We need the rear cover of a back-worn drive pack, 200 a year. It closes the pack and holds the battery under a removable door. Datum: belt face z = 0, z away from the back, x right, y up.
- Shell rim at z = 60: an oval 252 x 136, wall 2.5. Inside it, a ledge at z = 55 carries a 3 mm foam gasket, to be squeezed by 1.1.
- Chassis face at z = 22, with M3 nuts at (±41, ±37).
- Battery 56 x 70 x 37.5 (x, y, z), base at z = 47, lead passing its lower end.
- Door: oval 203 x 99 at z = 75, with a point at each end; snap hooks at (±24, ±43), M3 screws at (±106.5, 0). Under the oval's wall lies a 3 mm foam gasket, 3.2 wide, glued to the cover and squeezed by 1.
- Keep clear: driver boards, 60 across at (±66, 4), with lugs that reach in to x = ±32, up to z = 66.6; power plugs up to z = 50, from y = -50 to -40.

Expect light rain and knocks from chair backs.

The cover has to seal, reach down to the chassis and hold a battery between two drives. That is one moulding in flame-rated PC-ABS, with its walls drafted along z.

A lip stands in the shell's rim with about 0.5 mm of play and ends at z = 56.9, which squeezes the gasket by the 1.1 asked for. A 2 mm deck at z = 73 to 75 clears the boards and forms the door's recess, 1.5 wider than the door all round.

The battery's well hangs from the deck, 57.2 x 71.2 inside with 2 mm walls. Each bend at its floor and mouth has a radius of 1 inside and 3 outside, so the wall stays even and doesn't sink. A notch lets the lead through.

Four hollow posts run down to the chassis. Their screws seat on 3 mm floors at z = 25 and are reached from the recess, so the door hides them. Slots of 11 x 3.8 take the hooks, and two bosses take M3 inserts for the door's screws. The notch, the posts' bores and the slots open into the pack, so all of them lie inside the door's gasket; the inserts' holes lie outside it and are blind.

The model, in build123d:

```python
"""Rear cover."""

import functools
import math
from build123d import *

RIGHT, LEFT = 1, -1
SIDES = (RIGHT, LEFT)
M3_CLEAR = 3.4
WALL = 2.5
RIM_Z = 60
RIM = (126, 68, 2.4)
DRAFT = 0.75
LEDGE_Z = 55
GASKET_T = 3
GASKET_SQUEEZE = 1.1
SHELL_PLAY = 0.4
COVER = [(RIM_Z, *RIM), (65, 124, 66.5, 2.4), (70.5, 119.5, 63, 2.45), (75.5, 112, 58, 2.5), (79, 105, 53, 2.6)]
COVER_ROOM = [(RIM_Z, 121.6, 63.6, 2.4), (64.5, 120.7, 63.1, 2.4), (69, 117.7, 61, 2.45), (73.5, 110.8, 56.6, 2.5), (77, 104, 51.7, 2.6)]
LIP_T = 1.4
DECK_Z = 75
DECK_T = 2
DOOR_GAP = 1.5
DOOR = [(DECK_Z, 101.5, 49.5, 2.6), (86, 100.5, 49, 2.6), (97, 97, 46, 2.6)]
DOOR_TAB = [(96, -14), (112, -2), (112, 2), (96, 14)]
HOOKS = [(x, y) for x in (-24, 24) for y in (-43, 43)]
HOOK_W = 10
HOOK_SLOT = 3.8
DOOR_SCREWS = [(106.5, 0), (-106.5, 0)]
BATTERY = (56, 70, 37.5)
BATTERY_Z = 47
WELL_PLAY = 0.6
WELL_WALL = 2
WELL_CORNER, WELL_ROUND = 2, WELL_WALL / 2  # inside radii: in plan, and where its walls meet floor and deck
LEAD_NOTCH = (26, 12)
LEAD_NOTCH_Z = 54
CHASSIS_Z = 22
four = lambda x, y: [(x, y), (-x, y), (-x, -y), (x, -y)]
COVER_SCREWS = four(41, 37)
POST_D, POST_BORE, POST_FLOOR = 9.6, 6.4, 3


def polar(r, degrees):
    return (r * math.cos(math.radians(degrees)), r * math.sin(math.radians(degrees)))


def oval(z, a, b, n, y=0.0, inset=0.0):
    """A full oval at height z: n = 2 is an ellipse, more is squarer."""
    points = []
    for k in range(32):
        c, s = polar(1, 90 + k * 360 / 32)
        r = (abs(c) ** n + abs(s) ** n) ** (-1 / n)
        points.append(Vector((a - inset) * r * c, y + (b - inset) * r * s, z))
    return Face(Wire([Edge.make_spline(points, periodic=True, parameters=list(range(33)))]))


def ovals(rows, inset=0.0):
    return Solid.make_loft([oval(*row, inset=inset).outer_wire() for row in rows])


def half_section(points):
    """The face to revolve about z, from (radius, z) corners."""
    return Face(Wire.make_polygon([(r, 0, z) for r, z in points]))


def turned(points):
    return Solid.revolve(half_section(points), 360, Axis.Z)


def rod(d, z0, z1, at=Location()):
    return Solid.make_cylinder(d / 2, z1 - z0, Plane(at * Pos(0, 0, z0)))


def block(x0, x1, y0, y1, z0, z1):
    return Solid.make_box(x1 - x0, y1 - y0, z1 - z0, Plane((x0, y0, z0)))


INSERT_D = 4
INSERT_L = 6
BOSS_WALL = 1.8


def drafted(d, z0, z1, at=Location()):
    """A moulded post or bore, d across at z0, that widens toward z1."""
    wide = d / 2 + abs(z1 - z0) * math.tan(math.radians(DRAFT))
    return turned([(0, z0), (d / 2, z0), (wide, z1), (0, z1)]).moved(at)


def drafted_block(width, length, z0, z1, corner=0, at=Location(), draft=DRAFT):
    """A rib or pocket of that size at z0, that widens toward z1."""
    wires = []
    for z in (z0, z1):
        more = abs(z - z0) * math.tan(math.radians(draft))
        face = Face.make_rect(width + 2 * more, length + 2 * more, Plane.XY.offset(z))
        wires.append((face.fillet_2d(corner + more, face.vertices()) if corner else face).outer_wire())
    return Solid.make_loft(wires, ruled=True).moved(at)


def drafted_oval(row, z0, z1, inset):
    """An oval with that inset at z0, that widens toward z1."""
    return Solid.make_loft([oval(z, *row, inset=inset - abs(z - z0) * math.tan(math.radians(2 * DRAFT))).outer_wire() for z in (z0, z1)], ruled=True)


def door_tabs(grow=0.0, z0=DECK_Z, z1=100, taper=0):
    faces = [Face(Wire.make_polygon([(s * (x + grow), y + math.copysign(grow, y), z0) for x, y in DOOR_TAB[::s]])) for s in SIDES]
    return [Solid.extrude_taper(face, (0, 0, z1 - z0), -taper) if taper else Solid.extrude(face, (0, 0, z1 - z0)) for face in faces]


DECK_UNDER, LIP_Z, WELL = DECK_Z - DECK_T, LEDGE_Z + GASKET_T - GASKET_SQUEEZE, [size + 2 * WELL_PLAY for size in BATTERY[:2]]


def cover_lip():
    """Stands in the shell's rim and squeezes the gasket"""
    return drafted_oval(RIM, LIP_Z, RIM_Z, WALL + SHELL_PLAY + 0.1) - drafted_oval(RIM, RIM_Z, LIP_Z, WALL + SHELL_PLAY + LIP_T)


def with_well(plate, wall):
    """The plate with the battery's well under it: its room (wall 0) or its outside. Floor and mouth are rounded so that the wall stays even"""
    with BuildPart(mode=Mode.PRIVATE) as part:
        add([plate, drafted_block(*(size + 2 * wall for size in WELL), BATTERY_Z - wall, DECK_Z - wall, WELL_CORNER + wall)])
        floor, underside = part.faces().filter_by(Plane.XY).sort_by(Axis.Z)[:2]
        fillet(floor.edges(), WELL_ROUND + wall)
        fillet(underside.inner_wires()[0].edges(), WELL_ROUND + WELL_WALL - wall)
    return part.part.solid()


def cover_deck():
    """The deck under the door, with the battery's well and four posts down to the chassis"""
    deck = drafted_oval(DOOR[0][1:], DECK_UNDER, COVER_ROOM[-1][0] + 1, -DOOR_GAP - DECK_T)
    return with_well(deck, WELL_WALL).fuse(*door_tabs(DOOR_GAP + DECK_T, DECK_UNDER, 78, 2), *(drafted(POST_D, CHASSIS_Z, DECK_UNDER, Pos(x, y)) for x, y in COVER_SCREWS),
                                           *(drafted(INSERT_D + 2 * BOSS_WALL, DECK_Z - INSERT_L - 3, DECK_UNDER, Pos(x, y)) for x, y in DOOR_SCREWS))


def cover_pockets():
    """The door's recess; under the door: the battery's well with a notch for its lead, the inserts' holes, the posts' bores and the hooks' slots."""
    floor = CHASSIS_Z + POST_FLOOR
    recess = drafted_oval(DOOR[0][1:], DECK_Z, 82, -DOOR_GAP).fuse(*door_tabs(DOOR_GAP, DECK_Z, 82, 2))
    return with_well(recess, 0).fuse(drafted_block(*LEAD_NOTCH, LEAD_NOTCH_Z, DECK_Z, at=Pos(0, -WELL[1] / 2), draft=3),
                                     *(rod(INSERT_D, DECK_Z - INSERT_L - 1.2, DECK_Z, Pos(x, y)) for x, y in DOOR_SCREWS),
                                     *(drafted(POST_BORE, floor, DECK_Z, Pos(x, y)) + rod(M3_CLEAR, CHASSIS_Z, floor, Pos(x, y)) for x, y in COVER_SCREWS),
                                     *(drafted_block(HOOK_W + 1, HOOK_SLOT, DECK_UNDER, DECK_Z, at=Pos(x, y - math.copysign(HOOK_SLOT / 2 - 0.1, y))) for x, y in HOOKS))


@functools.cache
def make_rear_cover():
    with BuildPart() as part:
        add(ovals(COVER))
        add(ovals(COVER_ROOM) - cover_deck(), mode=Mode.SUBTRACT)
        add([cover_deck() & block(-60, 60, -45, 45, 0, RIM_Z), cover_lip()])
        add(cover_pockets(), mode=Mode.SUBTRACT)
    return part.part


result = make_rear_cover()
```
